Four of these carry a sprayer drone's tank on its landing legs. Each leg is a 20.64 mm tube that leans inward 22.5 degrees going up. Take as datum the point on the leg's axis level with a 2.6 mm locating hole in its fore or aft side. The tank's level ledge lies 16.5 mm below the datum, and its M6 bolt comes up 30.7 mm inboard, standing 12.5 mm above the ledge. The ledge is in a pocket 44 mm wide, centred on the leg, whose inner wall is 46.7 mm inboard. Liquid, batteries, tank and pump weigh about 170 N together, a little aft of centre, and full thrust doubles that, so allow 100 N down at each bolt. The piece slides up the leg from below and must not creep. Wet with chemicals; 1,200 a year.

The load hangs 31 mm beside a sloping tube, so I need a clamp with a foot. Both are milled from one piece of 6061, 24 mm tall along the leg, and an angle plate sets the last cut: the level seat under the foot.

The clamp is a 26 mm ring with a 20.79 mm bore, split on the outboard side and closed by two M3 screws. An M4 dog-point peg drops into the leg's hole, so height and direction do not rest on friction alone.

The foot is 14 mm wide and reaches 40.5 mm from the leg's axis, inside the pocket. Its M6 thread runs vertically from the seat, through about 17 mm of metal, so all 12.5 mm of the bolt engages. The moment on the leg is 100 x 0.031 = 3.1 N m; over the 24 mm bore that is about 130 N at each end, which is light for the ring.

The part in build123d (millimetres):

```python
"""Tank hanger. The origin is the datum on the leg's axis; z runs up along the leg, 22.5 degrees off plumb, and x points outboard, square to the leg."""

import math
from build123d import *

ARM_Z = 355
LEAD_IN = 0.5
M3_HOLE = 3.4
PLATE_T, HUB_GAP = 2, 40
SOCKET_PLAY = 0.15
LUG_W = 12
LUG_BLEND = 6
LUG_EDGE = 1.5
SPOT_D = 6.35
SLIT = 1.2
PEG_D = 4
SPLAY = 22.5
LEG_TOP_X = 121
LEG_D = 20.637
FOAM_D = 38
RING_D = 26
RING_LUG = 20.5
RING_PINCH = 16.8
HANGER_Z, HANGER_L, HANGER_PINCH, HANGER_FOOT, HANGER_FOOT_W = 225, 24, 6, 40.5, 14
LEDGE_Z = 208.5
HANGER_BOLT_X = 135
HUB_BOTTOM = ARM_Z - HUB_GAP / 2 - PLATE_T
SIN_SPLAY, COS_SPLAY = math.sin(math.radians(SPLAY)), math.cos(math.radians(SPLAY))
SKID_Z = FOAM_D / 2
LEG_SPAN = (HUB_BOTTOM - SKID_Z) / COS_SPLAY
SKID_X = LEG_TOP_X + LEG_SPAN * SIN_SPLAY
HANGER_AT = (HANGER_Z - SKID_Z) / COS_SPLAY
HANGER_X = SKID_X - HANGER_AT * SIN_SPLAY
LEG_BORE = LEG_D + SOCKET_PLAY
BASE = (Align.CENTER, Align.CENTER, Align.MIN)
HANG = (Align.CENTER, Align.CENTER, Align.MAX)


def ring_section(d, lug):
    """Round sleeve with a pinch lug that reaches to -lug."""
    with BuildSketch() as sketch:
        Circle(d / 2)
        Rectangle(LUG_W, lug, align=(Align.CENTER, Align.MAX))
        fillet([v for v in sketch.vertices() if -lug + 1 < v.Y < -1], LUG_BLEND)
        fillet(sketch.vertices().group_by(Axis.Y)[0], LUG_EDGE)
    return sketch.sketch


def pinch_holes(places):
    """For M3 screws across a lug, at (x, z): spot face and clearance on the +y side, thread on the other."""
    with BuildPart() as holes:
        with Locations(*[Location((x, 0, z), (-90, 0, 0)) for x, z in places]):
            Cylinder(1.5, LUG_W, align=HANG)
            Cylinder(M3_HOLE / 2, LUG_W, align=BASE)
            with Locations((0, 0, LUG_W / 2)):
                Cylinder(SPOT_D / 2, LUG_W, align=BASE)
    return holes.part


def mouth(part, plane, within):
    """The edges of an opening in a flat end face."""
    face = min((f for f in part.faces().filter_by(plane) if abs(plane.to_local_coords(f.center()).Z) < 1e-6), key=lambda f: -f.area)
    return min(face.inner_wires(), key=lambda w: (w.center() - Vector(within)).length).edges()


LEVEL = Plane(origin=(0, 0, 0), x_dir=(COS_SPLAY, 0, -SIN_SPLAY), z_dir=(SIN_SPLAY, 0, COS_SPLAY))  # a level plane, seen from a leg
HANGER_SEAT = Plane(LEVEL.from_local_coords((HANGER_BOLT_X - HANGER_X, 0, LEDGE_Z - HANGER_Z)), LEVEL.x_dir, LEVEL.z_dir)


def hanger_plan():
    with BuildSketch() as sketch:
        add(ring_section(RING_D, RING_LUG), rotation=90)
        with Locations((-HANGER_FOOT / 2, 0)):
            SlotOverall(HANGER_FOOT, HANGER_FOOT_W)
        fillet([v for v in sketch.vertices() if -RING_D / 2 < v.X < 0 and abs(abs(v.Y) - HANGER_FOOT_W / 2) < 0.01], LUG_BLEND)
    return sketch.sketch


with BuildPart() as hanger:
    extrude(hanger_plan(), amount=HANGER_L / 2, both=True)
    Cylinder(LEG_BORE / 2, HANGER_L, mode=Mode.SUBTRACT)
    chamfer([e for z in (1, -1) for e in mouth(hanger.part, Plane.XY.offset(z * HANGER_L / 2), (0, 0, 0))], LEAD_IN)
    split(bisect_by=HANGER_SEAT)
    with Locations(HANGER_SEAT):
        Cylinder(3, HANGER_L, align=BASE, mode=Mode.SUBTRACT)
    with Locations(Rotation(-90, 0, 0)):
        Cylinder(PEG_D / 2, RING_D, align=BASE, mode=Mode.SUBTRACT)
    add(pinch_holes([(RING_PINCH, z) for z in (HANGER_PINCH, -HANGER_PINCH)]), mode=Mode.SUBTRACT)
    Box(RING_D, SLIT, HANGER_L, align=(Align.MIN, Align.CENTER, Align.CENTER), mode=Mode.SUBTRACT)

result = hanger.part
```
